Between a drone's sheet-metal battery bay and its hollow side beam there is a gap of 20 mm, which this part bridges while it guides the pack in from above. With x along the beam, y up and z from the bay's wall (z 0) to the beam, three M4 screws at x -98, -138 and -156, y 0 run from outside the beam into nuts in the bay's wall; the beam's near wall, at z 20, has 9.2 mm holes there, its far wall begins at z 48, and the bay's wall ends at y 12. Half of a 13.7 kg pack hangs on it, up to 220 N in a hard climb, and the pack needs 240 mm between the two bay sides, which are 260 mm apart over their outer faces and 256 mm inside; 400 are made a year, for outdoor use, with a mould that opens straight.

The screws would pull the beam's thin walls together, so the spacer has to reach right through the beam. I mould it in glass-filled nylon as a shallow box with three hollow posts. The box fills the 20 mm gap, and the 9 mm posts run on to the inside of the far wall at z 48.

The box is 100 x 46 mm with 2.5 mm walls, 2.3 mm at its two ends. It is hollow from the beam's side, and ribs run to the posts. All of it draws along z, with at least 0.5 degrees of draft, so no slide is needed. The screw holes taper from about 5.2 mm at the tip to 4.3 at the face.

Five guides stand 6 mm out over the bay wall's top edge. Their upper sides slope, so a pack set down a little off centre slides inward instead of landing on the sheet's edge. With the same guides opposite, 248 mm stays free for the pack.

The model, in FreeCAD:

```python
"""Rail left."""

import FreeCAD as App
import Part
from FreeCAD import Vector
from math import radians, tan

BEAM_X = 165
BEAM_W = 30
BEAM_Z = 508
BEAM_SIDE = 2
BEAM_IN = BEAM_X - BEAM_W / 2
BAY_SCREW_Y = (98, 138, 156)
BAY_W = 260
BAY_TOP = 520
RAIL_Y, RAIL_Z, RAIL_WALL, RAIL_LIP, RAIL_POST = (74, 174), (492, 538), 2.5, 6, 9
RAIL_FILLET, RAIL_ROUND, GUIDE_FILLET = RAIL_WALL / 2, 1.5 * RAIL_WALL, 0.6  # inside corners, the edge of the face, and the roots of the guides


def oblong(x0, x1, y0, y1, z, r=0):
    """A rectangular wire at height z, with rounded corners if r is given."""
    if not r:
        return Part.makePolygon([Vector(x0, y0, z), Vector(x1, y0, z), Vector(x1, y1, z), Vector(x0, y1, z), Vector(x0, y0, z)])
    up = Vector(0, 0, 1)
    return Part.Wire([
        Part.makeLine(Vector(x0 + r, y0, z), Vector(x1 - r, y0, z)),
        Part.makeCircle(r, Vector(x1 - r, y0 + r, z), up, 270, 360),
        Part.makeLine(Vector(x1, y0 + r, z), Vector(x1, y1 - r, z)),
        Part.makeCircle(r, Vector(x1 - r, y1 - r, z), up, 0, 90),
        Part.makeLine(Vector(x1 - r, y1, z), Vector(x0 + r, y1, z)),
        Part.makeCircle(r, Vector(x0 + r, y1 - r, z), up, 90, 180),
        Part.makeLine(Vector(x0, y1 - r, z), Vector(x0, y0 + r, z)),
        Part.makeCircle(r, Vector(x0 + r, y0 + r, z), up, 180, 270),
    ])


def drafted(x0, x1, y0, y1, r, z0, z1, angle):
    """The outline at z0, narrowing toward z1."""
    by = abs(z1 - z0) * tan(radians(angle))
    return Part.makeLoft([oblong(x0, x1, y0, y1, z0, r), oblong(x0 + by, x1 - by, y0 + by, y1 - by, z1, r - by)], True, True)


def peg(x, d0, z0, z1, angle):
    """A round boss or core pin, d0 across at z0 and narrowing toward z1."""
    base, height = Vector(x, 0, z0), abs(z1 - z0)
    cone = Part.makeCone(d0 / 2, d0 / 2 - height * tan(radians(angle)), height, base, Vector(0, 0, z1 - z0))
    return cone.rotated(base, Vector(0, 0, 1), 90)  # the seam lies in the rib, clear of the hollows


def rounded(solid, radius, z):
    """The solid with its edges at that height filleted."""
    edges = [e for e in solid.Edges if abs(e.CenterOfMass.z - z) < 1e-3 and all(abs(v.Z - z) < 1e-3 for v in e.Vertexes)]
    return solid.makeFillet(radius, edges)


RAIL_DEPTH = BEAM_IN - BAY_W / 2


def make_rail_right():
    """Its face lies on z = 0 and its rim on the beam; x runs along the beam and y up. Body with its guides, hollows, posts that reach through the beam, and screw holes."""
    (x0, x1), (y0, y1), lip = RAIL_Y, (z - BEAM_Z for z in RAIL_Z), BAY_TOP + 0.5 - BEAM_Z
    ribs = [x0 + RAIL_WALL - 1, *BAY_SCREW_Y, x1 - RAIL_WALL + 1]
    bosses, hollows = [peg(x, RAIL_POST + 0.6, 1, RAIL_DEPTH + 1, 0.6) for x in BAY_SCREW_Y], []
    for a, b in zip(ribs, ribs[1:]):
        cell = drafted(a + 0.8, b - 0.8, y0 + RAIL_WALL, y1 - RAIL_WALL, 2, RAIL_DEPTH, RAIL_WALL, 0.6).cut(bosses).Solids[0]
        beside_bosses = [e for e in cell.Edges if e.BoundBox.ZLength > RAIL_WALL and 1 < abs(e.CenterOfMass.y) < RAIL_POST / 2 + 1]
        hollows.append(rounded(cell.makeFillet(2, beside_bosses), RAIL_FILLET, RAIL_WALL))

    guides = [
        Part.makeLoft([oblong(x - 1.5, x + 1.5, lip, y1 - RAIL_ROUND - 1, 0.5), oblong(x - 1.2, x + 1.2, lip + 0.2, lip + 5, -RAIL_LIP)], True, True)
        for x in range(x0 + 10, x1, 20)
    ]
    block = rounded(drafted(x0, x1, y0, y1, 4.5, RAIL_DEPTH, 0, 0.6), RAIL_ROUND, 0).fuse(guides).Solids[0]
    # the long sides of the guides, where they meet the face
    flanks = [e for e in block.Edges if all(abs(v.Z) < 1e-3 for v in e.Vertexes) and 10 < e.BoundBox.YLength < 20 and e.BoundBox.XLength < 0.1]
    block = block.makeFillet(GUIDE_FILLET, flanks)

    tip = RAIL_DEPTH + BEAM_W - BEAM_SIDE
    posts = [peg(x, RAIL_POST, RAIL_DEPTH - 1, tip, 0.5) for x in BAY_SCREW_Y]
    holes = [peg(x, 5.2, tip + 1, -0.5, 0.5) for x in BAY_SCREW_Y]
    return block.fuse(posts).cut(hollows + holes)


result = make_rail_right().mirror(Vector(0, 0, 0), Vector(1, 0, 0))
Part.show(result)
```
